Between a toy's motor worm and its axle gear we need a gear on a 1 × 10 mm steel pin, which turns with it in open slots. Ratios: 30:1 from the worm, 7:3 to the axle.

Datum: the pin's axis; x outward from the robot's centre.

- Worm, acetal: one right-hand start, module 0.3, pitch diameter 3. Its axis crosses at x 11.8, 6.0 above.
- Axle gear, acetal: 21 teeth, module 0.4, profile shift −0.3, from x 13.6 to 16.6, centres 6.0 apart.
- Walls: outer face at x 17. Inner face at x 10.3 from 3.2 below the axis downward, and at 10.0 above that.

It turns at 283 rpm. When a child pushes the toy, the axle gear's teeth press with 17 N while the worm stands still. The worm also drags the gear along its axis: inward on one side of the robot, outward on the other. Room is dry; grease is used. 400,000 a year, two in each toy.

The centre distances fix the teeth: 9 mm pitch diameter gives 30 teeth of module 0.3, and 3.6 mm gives 9 of module 0.4. Nylon is chosen because both partners are acetal.

Nine teeth would be badly undercut, so the pinion is shifted by +0.3, to match the axle gear. With 17 N on 3 mm of face and a form factor of 0.25 to 0.3, the root sees 47 to 57 MPa. That is close to the yield of damp nylon, and needs a test.

The wheel is 1.8 mm wide, and its teeth slant by the worm's 5.7°. The slant is small, but the straight pinion and the bore's flats keep the gear from turning in its mould. So the mould's ring that forms the wheel's teeth must be free to turn, by 2.3°, as the gear is pushed out.

Inward thrust goes through a ring 6.4 to 7.6 mm across, which meets the inner wall's lower part. The gate lies inside the ring, where its stub touches nothing. A small boss faces the outer wall. The bore has three crush flats, 0.92 mm across, that grip the pin.

The part in build123d (millimetres):

```python
"""Compound gear. The worm's wheel, whose teeth slant by the worm's lead angle, and the pinion in one; z runs outward along the pin, and z = 0 is the wheel's inner face, at the brief's x 10.9."""

import math
from build123d import *

SIDES = (1, -1)  # left, right
FIT = 0.1  # between pieces that locate each other
LEAD = 0.3  # lead-in chamfers
PRESSURE, DEDENDUM, BACKLASH = 20, 1.35, 0.045  # each wheel's teeth are thinned by the backlash
WORM_MODULE, WORM_TEETH, WORM_PITCH_D = 0.3, 30, 3
SPUR_MODULE = 0.4
PINION_TEETH = 9
SHIFT, PINION_ADDENDUM = 0.3, 0.95  # contact ratio 1.32, and 1.14 with both shafts at the far side of their slots
INNER_X, OUTER_X = 10.3, (17, 18.9)  # faces of the bearing walls
END_FLOAT = 0.1
GEAR_ENDS = (INNER_X + END_FLOAT, OUTER_X[0] - END_FLOAT)
PIN_D = 1
CRUSH_GRIP = 0.08
WORM_WHEEL_W = 1.8
GEAR_BOSS = 0.3
PINION_BOSS_D = 2.4
THRUST_RING = (6.4, 7.6)
WORM_X = 11.8


def tan(degrees):
    return math.tan(math.radians(degrees))


def peg(start, way, d, length, mode=Mode.ADD, draft=0.0):
    """A round peg or hole from start, d across there, that tapers along the way."""
    foot = Plane(start, z_dir=way)
    add(Solid.make_cone(d / 2, d / 2 - length * tan(draft), length, foot) if draft else Solid.make_cylinder(d / 2, length, foot), mode=mode)


def post(at, d, z, mode=Mode.ADD, draft=0.0):
    peg((*at, z[0]), (0, 0, z[1] - z[0]), d, abs(z[1] - z[0]), mode, draft)


def lead_in(mouth, way, d, size=LEAD):
    peg(mouth, way, d + 2 * size, size, Mode.SUBTRACT, 45)


def spur_outline(module, teeth, shift=0.0, addendum=1.0):
    """Involute teeth with round roots, the first on +x."""
    pitch, angle = module * teeth / 2, math.radians(PRESSURE)
    base, tip, root = pitch * math.cos(angle), pitch + module * (addendum + shift), pitch - module * (DEDENDUM - shift)
    foot = min(base, root + 0.45 * module)  # where the root's arc begins

    def involute(a):
        return math.tan(a) - a

    def flank(r, tooth, way):
        half = (module * (math.pi / 2 + 2 * shift * math.tan(angle)) - BACKLASH) / (2 * pitch) + involute(angle) - involute(math.acos(base / max(r, base)))
        if r < base and shift < 0:  # keeps such teeth from necking under the base circle; neither gear here has a negative shift
            half *= base / r
        return r * math.cos(tooth + way * half), r * math.sin(tooth + way * half)
    with BuildSketch() as outline:
        with BuildLine():
            for k in range(teeth):
                tooth, gap, following = (2 * math.pi * n / teeth for n in (k, k + 0.5, k + 1))
                for way in SIDES:
                    ThreePointArc(*[flank(r, tooth, way) for r in (base, (base + tip) / 2, tip)])
                    if foot < base:
                        Line(flank(foot, tooth, way), flank(base, tooth, way))
                RadiusArc(flank(tip, tooth, 1), flank(tip, tooth, -1), tip)
                ThreePointArc(flank(foot, tooth, 1), (root * math.cos(gap), root * math.sin(gap)), flank(foot, following, -1))
        make_face()
    return outline.sketch


def crush_bore(d):
    """A little wider than its shaft, with three flats that the shaft crushes."""
    with BuildSketch() as bore:
        Circle((d + FIT) / 2)
        RegularPolygon((d - CRUSH_GRIP) / 2, 3, major_radius=False, mode=Mode.INTERSECT)
    return bore.sketch


origin = WORM_X - WORM_WHEEL_W / 2
inner, outer = (x - origin for x in GEAR_ENDS)
twist = math.degrees(2 * WORM_WHEEL_W / (WORM_PITCH_D * WORM_TEETH))
wheel, pinion = spur_outline(WORM_MODULE, WORM_TEETH), spur_outline(SPUR_MODULE, PINION_TEETH, SHIFT, PINION_ADDENDUM)
bore = crush_bore(PIN_D)
with BuildPart() as gear:
    add(Solid.extrude_linear_with_rotation(wheel.face().rotate(Axis.Z, -twist / 2), (0, 0, 0), (0, 0, WORM_WHEEL_W), twist))
    extrude(Pos(0, 0, WORM_WHEEL_W) * pinion, outer - GEAR_BOSS / 2 - WORM_WHEEL_W, dir=(0, 0, 1))
    post((0, 0), THRUST_RING[1], (0, inner))
    post((0, 0), THRUST_RING[0], (0, inner), Mode.SUBTRACT)
    post((0, 0), PINION_BOSS_D, (inner, outer))
    extrude(Pos(0, 0, inner) * bore, outer - inner, dir=(0, 0, 1), mode=Mode.SUBTRACT)
    lead_in((0, 0, inner), (0, 0, 1), PIN_D - 2 * CRUSH_GRIP, LEAD)

result = gear.part
```
